- Passes the heat of an 18 kW gas flame to heating water at up to 3 bar and 95 °C. Acid condensate forms on the gas side.
- Datum: centre of the lower face; x right, y to the rear, z up.
- Burner: upright tube, 46 mm across, entering from below to z = 142.
- Gas leaves at the top into a hood; condensate falls into a sump. Each is held by six M5 screws on radius 111, the first at 30°. The sump seals round the flame space between radius 52 and 57.
- Water connections face right at x = 142: flow at z = 31, return at z = 159, bore 24. Each has two M5 screws 23 from its centre, on a line tilted 40°, rear end lower.
- From the front: M10 x 1 ports for drain, air vent and dry-fire thermostat, and an M5 earth screw.
- Room: radius 120, except at the water connections.
- 20,000 a year; no brazing furnace.

Acid condensate rules out copper, and without a furnace I want no joints between gas and water. So it is one gravity die casting in aluminium A356, poured round sand cores for water jacket, bore and gas ways.

The flame stands in a 104 mm bore, closed at the top by a 12 mm crown. Gas can only leave through nine slits between ten water rings, then rises past fins 4.5 mm thick. The slits are 1 mm, too thin for a core, so they are sawn from the bore.

Headers left and right lead the water across eight times, from the upper connection to the lower. The passages are 9.5 mm high, the lowest 16 mm, with 3.5 mm of metal to each slit. At the headers that web spans 30.5 mm and sees about 11 MPa at 3 bar.

Rims, pads and bore are machined. Two M16 holes opposite the water connections open the jacket where its core was held. The vent's port sits at the top ring, the drain's at the lowest.

The model, in CadQuery:

```python
"""Heat exchanger."""

from math import cos, radians, sin, tan
import cadquery as cq

BAY_X = 284
FLUE_X = 142
CORE_X = FLUE_X
EXCHANGER_H = 190
BORE_R, RING_R, GAS_R, SHELL_R, RIM_R, RIM_T = 52, 85, 100, 105, 117, 8
SLITS, SLIT, SLIT_PITCH, SLIT_R = 9, 1, 17.5, RING_R + 1.5  # sawn from the bore
RING_Z = [EXCHANGER_H / 2 + SLIT_PITCH * (k - SLITS / 2) for k in range(SLITS + 1)]
SLIT_Z = [z + SLIT_PITCH / 2 for z in RING_Z[:-1]]
WATER_H, WATER_WALL, END_WALL, CROWN, BORE_L = 9.5, 4, 5, 12, 175
HEADER_R, HEADER_W = (90.5, 100.5), 44
HEADERS = {1: [(0, 1), (2, 3), (4, 5), (6, 7), (8, 9)], -1: [(0, 2), (3, 4), (5, 6), (7, 9)]}  # first and last ring of each, at +x and at -x
FIN, FIN_ROOT, FINS, RIB = 4.5, 2, 16, 14
PORT_Z, PORT_BORE, NECK_D, PAD_D, PAD_T, PAD_SCREWS = (31, 159), 24, 36, 60, 12, 23  # flow below, return above
PORT_REACH = BAY_X - CORE_X
PLUG_BOSS, PLUG_CORE, PLUG_TAP, PLUG_DRILL = 28, 12, 16, 20  # two core plugs, opposite the ports
FRONT_X, FRONT_REACH, FRONT_BOSS, FRONT_SPOT, FRONT_TAP, FRONT_DRILL = -35, 104, 19, 20, 12, 36  # bosses for drain, earth, dry fire thermostat and air vent
BOLT_R, BOLTS = 111, 6
DRAFT = 2
ELBOW_TILT = 40

FRONT = cq.Workplane("XZ", origin=(0, -FRONT_REACH, 0))  # looks out of the front
PLUG_END = cq.Workplane("YZ", origin=(-RIM_R, 0, 0))  # looks into the body
PORT_END = cq.Workplane("YZ", origin=(PORT_REACH, 0, 0))  # looks out of the ports


def lean(height, angle=DRAFT):
    return height * tan(radians(angle))


def block(x, y, z):
    return cq.Workplane().box(x[1] - x[0], y[1] - y[0], z[1] - z[0], centered=False).translate((x[0], y[0], z[0]))


def turned(*corners):
    """A profile of (r, z) or (r, z, corner radius), revolved about z."""
    points = [c[:2] for c in corners]
    profile = cq.Sketch().polygon(points + points[:1])
    for c in corners:
        if len(c) == 3:
            profile = profile.reset().vertices(cq.selectors.NearestToPointSelector((c[0], c[1], 0))).fillet(c[2])
    return cq.Workplane("XZ").placeSketch(profile.reset()).revolve(360, (0, 0, 0), (0, 1, 0))


def holes(plane, places, d, depth):
    return plane.pushPoints(places).circle(d / 2).extrude(depth)


PORTS = [(0, z) for z in PORT_Z]


def water_jacket():
    """Return water comes in at the top, crosses from header to header eight times and leaves at the bottom."""
    r0, r1, half, wide = BORE_R + WATER_WALL, RING_R - WATER_WALL, WATER_H / 2, (-HEADER_W / 2, HEADER_W / 2)
    middle = sum(HEADER_R) / 2
    band = cq.Workplane().circle(HEADER_R[1]).circle(HEADER_R[0]).extrude(EXCHANGER_H)
    jacket = cq.Workplane()
    for z in RING_Z:
        low = END_WALL if z == RING_Z[0] else z - half
        jacket = jacket.union(turned((r0, low, 2), (r1, low, 2), (r1, z + half, 2), (r0, z + half, 2)))
    for side, headers in HEADERS.items():
        for z in RING_Z:
            jacket = jacket.union(block(sorted((side * (r1 - 10), side * middle)), wide, (z - half, z + half)))
        for first, last in headers:
            reach = block(sorted((0, side * RIM_R)), wide, (RING_Z[first] - half, RING_Z[last] + half))
            jacket = jacket.union(band.intersect(reach))
    jacket = jacket.union(holes(PORT_END, PORTS, PORT_BORE, HEADER_R[0] + 3 - PORT_REACH))
    return jacket.union(holes(PLUG_END, PORTS, PLUG_CORE, RIM_R - middle))


DRAIN_PORT, EARTH_PORT, DRY_FIRE_PORT, VENT_PORT = FRONT_PORTS = [(FRONT_X, RING_Z[k]) for k in (0, 4, 7, SLITS)]
WET_PORTS = [DRAIN_PORT, DRY_FIRE_PORT, VENT_PORT]
PAD_HOLES = [(s * PAD_SCREWS * cos(radians(ELBOW_TILT)), z - s * PAD_SCREWS * sin(radians(ELBOW_TILT))) for z in PORT_Z for s in (-1, 1)]


def front_bosses():
    bosses = cq.Workplane()
    for x, z in FRONT_PORTS:
        root = cq.Vector(x, FRONT_DRILL - FRONT_REACH, z)
        bosses = bosses.union(cq.Solid.makeCone(FRONT_BOSS / 2 + lean(FRONT_DRILL), FRONT_BOSS / 2, FRONT_DRILL, root, cq.Vector(0, -1, 0)))
    return bosses


def exchanger_bosses():
    pad = PORT_REACH - PAD_T
    port = turned((0, GAS_R - 5), (NECK_D / 2, GAS_R - 5), (NECK_D / 2, pad - 1, 3), (PAD_D / 2, pad), (PAD_D / 2, PORT_REACH), (0, PORT_REACH))
    port = port.rotate((0, 0, 0), (0, 1, 0), 90)
    bosses = front_bosses()
    for z in PORT_Z:
        bosses = bosses.union(port.translate((0, 0, z)))
    return bosses.union(PLUG_END.pushPoints(PORTS).circle(PLUG_BOSS / 2).extrude(RIM_R - GAS_R + 5))


def exchanger_skin():
    """On the parting, ribs fill the narrow gaps between the rims and the bosses."""
    top = EXCHANGER_H
    skin = turned((0, 0), (RIM_R, 0), (RIM_R, RIM_T - 1), (SHELL_R, RIM_T, 3), (SHELL_R, top - RIM_T, 3), (RIM_R, top - RIM_T + 1), (RIM_R, top), (0, top))
    for z in ((0, PORT_Z[0]), (PORT_Z[1], top)):
        rib = cq.Workplane(origin=(0, 0, z[0])).circle(RIM_R - 0.5).extrude(z[1] - z[0])
        skin = skin.union(rib.intersect(block((-RIM_R, RIM_R), (-RIB / 2, RIB / 2), z)))
    return skin


def gas_ways():
    section = (
        cq.Sketch()
        .circle(GAS_R)
        .circle(RING_R, mode="s")
        .parray(RING_R, 0, 360, FINS)
        .rect(40, FIN, mode="s")
        .reset()
        .rect(2 * RIM_R, HEADER_W + 2 * FIN, mode="s")
        .reset()
        .vertices()
        .fillet(FIN_ROOT)
        .reset()
    )
    return cq.Workplane().placeSketch(section).extrude(EXCHANGER_H).cut(front_bosses())


def bore_core():
    """As cast, the bore's wall thickens toward the feeder."""
    height = EXCHANGER_H - CROWN + 5
    return cq.Solid.makeCone(BORE_R - 3, BORE_R - 3 - lean(height, 1), height, cq.Vector(0, 0, -5))


exchanger = (
    exchanger_skin()
    .union(exchanger_bosses())
    .cut(gas_ways())
    .cut(water_jacket())
    .cut(bore_core())
    .cut(cq.Workplane().circle(BORE_R).extrude(BORE_L))
    .cut(cq.Workplane().pushPoints([(0, 0, z) for z in SLIT_Z]).cylinder(SLIT, SLIT_R))
    .cut(holes(FRONT, FRONT_PORTS, FRONT_SPOT, 20))  # spot faces
    .cut(cq.Workplane().polarArray(BOLT_R, 30, 360, BOLTS).circle(5 / 2).extrude(EXCHANGER_H))  # through both rims
    .cut(holes(PORT_END, PAD_HOLES, 5, -(PAD_T + 1)))
    .cut(holes(PLUG_END, PORTS, 16, PLUG_TAP))  # M16 x 1.5
    .cut(holes(PLUG_END, PORTS, 14.5, PLUG_DRILL))
    .cut(holes(FRONT, WET_PORTS, 10, -FRONT_TAP))  # M10 x 1
    .cut(holes(FRONT, WET_PORTS, 9, -FRONT_DRILL))
    .cut(holes(FRONT, [EARTH_PORT], 5, -FRONT_TAP))
    .cut(holes(FRONT, [EARTH_PORT], 4.2, -(FRONT_TAP + 2.5)))
)

result = exchanger
```
